Design the inner end of a drone's folding arm: it holds a 30 mm tube, turns in a fork and catches a latch. From the pivot, a 5 mm pin in flanged bushes (7 mm outside, flange 11 × 1 mm), the tube's axis is 16.5 mm higher and the tube starts 11 mm outward. The fork's cheeks are 23 mm apart inside and 35 mm outside, and their end faces, 6.5 mm outward, stop the open arm. Below the pivot the cheeks' ends are round, within 6.5 mm of it, so that the arm can fold. A plate over the fork, its underside 36.5 mm above the pivot, ends 4 mm inboard. A sprung 5 mm latch bar lies 1 mm outward and 28.5 mm up, and can be pressed down 4.5 mm; its carriers leave 17.2 mm free between them. Up to five leads pass through a rubber seal for a 16 mm bore, 1.5 mm below the tube's axis. The rotor lifts with 100 N, 468 mm from the pivot, and the arm folds down by up to 97°. It works in pesticide spray; 600 a year.

Lift makes 47 N m at the pivot, and any error at the stop or hook shows at the rotor. So the part is milled from 7075-T6, with tube seat, hinge bore, stop face and hook in one piece.

A flange 35 mm wide bears on both cheek ends, so lift closes the joint and the latch carries only the arm's weight and landing jolts. Inboard of it a 20.8 mm tongue turns in the 23 mm fork, which leaves room for two 1 mm bush flanges and a little play.

The hook above is 16.6 mm wide, to pass between the bar's carriers. Its long, flat sole meets the bar at a slant as the arm rises, and presses it down. The bar then springs up behind the barb, which reaches 1.2 mm below the bar's centre.

The tube is bonded into a 30.1 mm bore, 33 mm deep, and an M4 cross bolt backs the bond. The wall there is 2 mm, and a sloping gusset joins it to the flange. The 16 mm lead hole opens straight into the tube.

The part in CadQuery (millimetres):

```python
"""Arm socket. x runs outward from the pivot; z runs up from the tube's axis, which lies 16.5 mm above the pivot."""

import cadquery as cq

BOND = 0.1  # play of a bonded seat, on the diameter
COVER_T = 1
ROOT_W = 37
PIVOT_Z = -16.5
CHEEK_T = 6
CHEEK_END = 6.5
CHEEK_Y = ROOT_W / 2 - COVER_T - CHEEK_T / 2
FORK_OUT, FORK_IN = CHEEK_Y + CHEEK_T / 2, CHEEK_Y - CHEEK_T / 2
PIN_D = 5
LATCH_X = 1
LATCH_Z = 12
YOKE_T = 2.7
YOKE_PLAY = 0.2
YOKE_W = FORK_IN - YOKE_PLAY
HOOK_PLAY, HOOK_ROOF, HOOK_CATCH, HOOK_NOSE, HOOK_W = 0.03, 15.3, 1.2, -17, YOKE_W - YOKE_T - 0.3
BUSH_D = 7
TONGUE = FORK_IN - 1.1  # half width: a bush's flange and 0.1 of play lie beside it
FLANGE_END, GUSSET_END, SOCKET_END, SOCKET_D, SOCKET_TOP = 10, 33, 44, 34, 19
SOCKET_BOTTOM = PIVOT_Z - CHEEK_END
CABLE_WAY, CABLE_WAY_Z = 16, -1.5
TUBE_D = 30
TUBE_START = 11
TUBE_BOLT_X = 26
BOLT_SEAT = 16.5


def tongue():
    """The pivot's eye below; above, the hook. As the arm is raised, the hook's long sole meets the bar at 32 degrees, and ever flatter as it presses it down."""
    barb, sole, eye_top = LATCH_X - PIN_D / 2 - HOOK_PLAY, LATCH_Z - HOOK_CATCH, PIVOT_Z + CHEEK_END
    # corners (x, z, radius)
    corners = [
        (FLANGE_END, SOCKET_BOTTOM, 0),
        (FLANGE_END, SOCKET_TOP, 0),
        (-7.5, SOCKET_TOP, 4),
        (HOOK_NOSE, sole + 3.7, 1.5),
        (HOOK_NOSE, sole, 1.5),
        (barb, sole, 0),
        (barb, HOOK_ROOF, 2.6),
        (CHEEK_END, HOOK_ROOF, 2.6),
        (CHEEK_END, eye_top, 2.6),
        (-CHEEK_END, eye_top, 6),
        (-CHEEK_END, SOCKET_BOTTOM, 6),
    ]
    body = (
        cq.Workplane("XZ", origin=(0, TONGUE, 0))
        .polyline([(x, z) for x, z, _ in corners])
        .close()
        .extrude(2 * TONGUE)
    )
    for x, z, radius in corners:
        if radius:
            body = body.edges(cq.selectors.NearestToPointSelector((x, 0, z))).fillet(radius)
    return body


gusset = (
    cq.Workplane("YZ", origin=(FLANGE_END, 0, 0))
    .moveTo(SOCKET_D / 2, 0)
    .lineTo(SOCKET_D / 2, -7)
    .lineTo(8, SOCKET_BOTTOM)
    .lineTo(-8, SOCKET_BOTTOM)
    .lineTo(-SOCKET_D / 2, -7)
    .lineTo(-SOCKET_D / 2, 0)
    .threePointArc((0, SOCKET_D / 2), (SOCKET_D / 2, 0))
    .close()
    .extrude(GUSSET_END - FLANGE_END)
)
gusset = gusset.edges("|X").edges(">>Z[1]").fillet(6)
gusset = gusset.edges("|X").edges("<Z").fillet(3)

gusset_slope = (
    cq.Workplane("XZ", origin=(0, FORK_OUT, 0))
    .polyline([(FLANGE_END, SOCKET_BOTTOM), (GUSSET_END, -SOCKET_D / 2 - 0.5), (GUSSET_END, SOCKET_BOTTOM)])
    .close()
    .extrude(2 * FORK_OUT)
)

flange = (
    cq.Workplane("XY", origin=(CHEEK_END, -FORK_OUT, SOCKET_BOTTOM))
    .box(FLANGE_END - CHEEK_END, 2 * FORK_OUT, SOCKET_TOP - SOCKET_BOTTOM, centered=False)
    .edges("|X").edges(">Z")
    .fillet(3)
)

socket = (
    gusset.cut(gusset_slope)
    .union(cq.Workplane("YZ", origin=(GUSSET_END, 0, 0)).circle(SOCKET_D / 2).extrude(SOCKET_END - GUSSET_END))
    .union(flange)
    .union(tongue())
)

# room for the latch bar's carriers
socket = socket.cut(
    cq.Workplane("XY", origin=(HOOK_NOSE, 0, 0))
    .pushPoints([(0, HOOK_W), (0, -TONGUE)])
    .box(CHEEK_END - HOOK_NOSE, TONGUE - HOOK_W, SOCKET_TOP, centered=False)
)

# the tube's bore, with the lead-in chamfer at its mouth
bore_r = (TUBE_D + BOND) / 2
socket = socket.cut(
    cq.Workplane("XY")
    .polyline([
        (TUBE_START, 0),
        (TUBE_START, bore_r),
        (SOCKET_END - 0.5, bore_r),
        (SOCKET_END, bore_r + 0.5),
        (SOCKET_END, 0),
    ])
    .close()
    .revolve(360, (0, 0, 0), (1, 0, 0))
)

socket = socket.cut(
    cq.Workplane("YZ", origin=(CHEEK_END - 3, 0, CABLE_WAY_Z)).circle(CABLE_WAY / 2).extrude(10)
)
socket = socket.cut(
    cq.Workplane("XZ", origin=(0, TONGUE, PIVOT_Z)).circle(BUSH_D / 2).extrude(2 * TONGUE)
)
socket = socket.cut(
    cq.Workplane("XZ", origin=(TUBE_BOLT_X, FORK_OUT, 0)).circle(4.2 / 2).extrude(2 * FORK_OUT)
)
for side in (1, -1):
    socket = socket.cut(
        cq.Workplane("XZ", origin=(TUBE_BOLT_X, side * BOLT_SEAT, 0)).circle(10 / 2).extrude(-side * 2)
    )

result = socket
```
